We need the barrel for a small wooden rifle on a soldier figure. Its lower end is the datum. From there it is glued for 52 mm along the narrow rear edge of a flat wooden stock, 7 mm thick, and a seat will be cut in that edge to suit whatever barrel you choose. Above the stock it stands free beside the figure's head.

The head's surface comes 1.2 mm past the plane of the stock's inner face, so the barrel must stay outside that, and it should not stand out beyond the stock's outer face. The underside of the hat is 132 mm above the datum. The muzzle will be knocked while the figure is painted: allow 5 N sideways. 20,000 a year, dry rooms.

Spruce rod of a stock diameter only has to be sawn to length and rounded at one end, and its straight grain suits a thin free-standing piece.

The length is 128 mm, which stops about 4 mm short of the hat and leaves 76 mm free above the stock. The diameter follows from the knock at the muzzle: 5 × 76 = 380 N·mm. At 5 mm that is 31 MPa, about half of what spruce bears. At 4 mm it would be 60 MPa, with almost nothing in hand. A 5 mm rod set flush with the stock's outer face also stays 0.8 mm clear of the head.

The lower end is rounded to a 2.5 mm radius, so it fits a seat that ends in a cutter's round corner. The muzzle is left square.

CAD program (CadQuery, mm):

```python
"""Rifle barrel."""

import math

import cadquery as cq

BARREL_D = 5
BARREL_L = 128


def barrel_profile(play=0):
    r = (BARREL_D + play) / 2
    s = r * math.sqrt(0.5)
    return (
        cq.Workplane("XZ")
        .moveTo(0, 0)
        .threePointArc((s, r - s), (r, r))
        .lineTo(r, BARREL_L)
        .lineTo(0, BARREL_L)
        .close()
    )


play = 0

barrel = barrel_profile(play).revolve(360, (0, 0, 0), (0, 1, 0))

result = barrel
```
